A gearmotor's 8 mm shaft, 38 mm long with a 3 x 3 x 14 mm key centred 30 mm from the gearhead's face, drives a crawler's wheel through this pinion, which must take torque from the shaft but pass no side load to it. From that same face, a 56-tooth gear of module 1 and 20° runs from 14 to 24 mm at 45 mm centres, and a 15 x 24 x 5 mm bearing sits from 17 to 22 mm on a fixed carrier that has a 17 mm neck and ends at 22 mm. The drive reverses, with peaks of 7.5 N m at the pinion, and 48 pinions are needed a year.

Centres of 45 mm leave 34 teeth. To keep the mesh force of 7.5 N m / 17 mm / cos 20° = 470 N off the shaft, the pinion is a cup, with the bearing inside it under the middle of the teeth. The bearing's outer ring is pressed into a 23.99 mm seat against a small shoulder.

Between that seat and the tooth roots 3.75 mm is left, and the floor that leads the torque inward is 2 mm thick, with about 9 MPa of shear at the hub. The key decides the material: 7.5 N m / 4 mm = 1,875 N on roughly 11 x 1.2 mm is 140 MPa, reversing, so I choose 42CrMo4, blackened.

The teeth are 11 mm wide, 1 mm more than the gear's, to allow for end play. A 16 mm hub runs on to the shaft's end for the key's full length, with an M3 set screw opposite the key.

The part in CadQuery (millimetres):

```python
"""Motor pinion."""

import math
import cadquery as cq

MODULE, BACKLASH = 1, 0.08
PINION_TEETH, PINION_W, PINION_Z, PINION_HUB_D = 34, 11, 14, 16  # Z counts from the gearhead's face
CUP_D = 24
CUP_W = 5
CUP_TIGHT = 0.01
CUP_RELIEF_D = 22
CUP_Z = PINION_Z + (PINION_W - CUP_W) / 2
CUP_FLOOR = CUP_Z + CUP_W + 1
MOTOR_SHAFT_D = 8
MOTOR_SHAFT_L = 38
MOTOR_KEY_Z = 30
MOTOR_KEY_W = 3
MOTOR_KEY_TOP = 5.4


def turned(*points):
    """Revolves a profile of (radius, z) points about Z."""
    return cq.Workplane("XZ").polyline(points).close().revolve(360, (0, 0, 0), (0, 1, 0))


def gear_outline(teeth, z):
    """Involute teeth of 20 degrees; the first one points along X."""
    pitch, pressure = MODULE * teeth / 2, math.radians(20)
    base, root, tip = pitch * math.cos(pressure), pitch - 1.25 * MODULE, pitch + MODULE

    def flank(r, side, k):
        roll = math.acos(min(base / r, 1))
        half = (math.pi * MODULE / 2 - BACKLASH) / (2 * pitch) + math.tan(pressure) - pressure - math.tan(roll) + roll
        angle = 2 * math.pi * k / teeth + side * half
        return r * math.cos(angle), r * math.sin(angle)

    start = max(base, root)
    outline = cq.Workplane("XY", origin=(0, 0, z)).moveTo(*flank(root, -1, 0))
    for k in range(teeth):
        if start > root:
            outline = outline.lineTo(*flank(start, -1, k))
        outline = (
            outline.threePointArc(flank(pitch, -1, k), flank(tip, -1, k))
            .lineTo(*flank(tip, 1, k))
            .threePointArc(flank(pitch, 1, k), flank(start, 1, k))
        )
        if start > root:
            outline = outline.lineTo(*flank(root, 1, k))
        if k < teeth - 1:
            outline = outline.lineTo(*flank(root, -1, k + 1))
    return outline.close()


def keyed_bore(d, width, top, z0, z1):
    """A bore with lead-ins and a keyway toward X, to be cut."""
    r = d / 2
    bore = turned((0, z0), (r + 0.4, z0), (r, z0 + 0.4), (r, z1 - 0.4), (r + 0.4, z1), (0, z1))
    keyway = cq.Workplane("XY", origin=(0, 0, z0)).box(top, width, z1 - z0, centered=(False, True, False))
    return bore.union(keyway)


def make_motor_pinion():
    """A cup, which runs on a bearing of its own and takes only torque from the gearhead's shaft."""
    seat, relief = (CUP_D - CUP_TIGHT) / 2, CUP_RELIEF_D / 2
    hub = cq.Workplane("XY", origin=(0, 0, PINION_Z)).circle(PINION_HUB_D / 2).extrude(MOTOR_SHAFT_L - PINION_Z)
    cup = turned(
        (0, PINION_Z),
        (seat + 0.5, PINION_Z),
        (seat, PINION_Z + 0.5),
        (seat, CUP_Z + CUP_W),
        (relief, CUP_Z + CUP_W),
        (relief, CUP_FLOOR),
        (0, CUP_FLOOR),
    )
    screw_hole = (
        cq.Workplane("YZ", origin=(-PINION_HUB_D / 2, 0, MOTOR_KEY_Z))
        .circle(3 / 2)
        .extrude(PINION_HUB_D / 2)
    )
    return (
        gear_outline(PINION_TEETH, PINION_Z)
        .extrude(PINION_W)
        .union(hub)
        .cut(cup)
        .cut(keyed_bore(MOTOR_SHAFT_D, MOTOR_KEY_W, MOTOR_KEY_TOP, CUP_FLOOR, MOTOR_SHAFT_L))
        .cut(screw_hole)
    )


result = make_motor_pinion()
```
